A drone's video transmitter, 33 mm square and giving off up to 6 W, is mounted on a 2.5 mm metal deck, and this part goes between the two. Four M2 x 8 screws on a 20 mm square come up through the deck into threads only 5 mm deep in the transmitter, and the deck has an opening below it that narrows to 14 mm at the screw rows, through which cooling air should reach the transmitter's underside. We build 300 craft a year.

Without a spacer, 8 mm screws through a 2.5 mm deck would reach 5.5 mm and bottom in 5 mm threads. A tray 1.5 mm thick leaves 4 mm of engagement and 1 mm to spare.

It is a flat frame 31 mm square, 1 mm inside the transmitter's edge all round. The middle is open, 14 x 23 mm, to match the narrow part of the deck's opening and leave the air its way to the hot face. That leaves 8.5 mm of width on each side for the screws. Their holes are 2.4 mm, so the deck places the screws and the tray does not fight them.

The tray is only squeezed, so PA12 is strong enough. Printing it in nylon powder needs no tool, which suits 300 a year.

CAD program (CadQuery, mm):

```python
"""Video tray."""

import cadquery as cq

M2_HOLE = 2.2
VIDEO_W = 33
VIDEO_PITCH = 20
TRAY_T = 1.5
TRAY_WINDOW = 14


window = (
    cq.Workplane("XY")
    .rect(TRAY_WINDOW, VIDEO_W - 10)
    .extrude(TRAY_T)
    .edges("|Z")
    .fillet(3)
)

tray = (
    cq.Workplane("XY")
    .rect(VIDEO_W - 2, VIDEO_W - 2)
    .extrude(TRAY_T)
    .edges("|Z")
    .fillet(3)
    .cut(window)
    .faces(">Z")
    .workplane(origin=(0, 0, TRAY_T))
    .rect(VIDEO_PITCH, VIDEO_PITCH, forConstruction=True)
    .vertices()
    .hole(M2_HOLE + 0.2)
)

result = tray
```
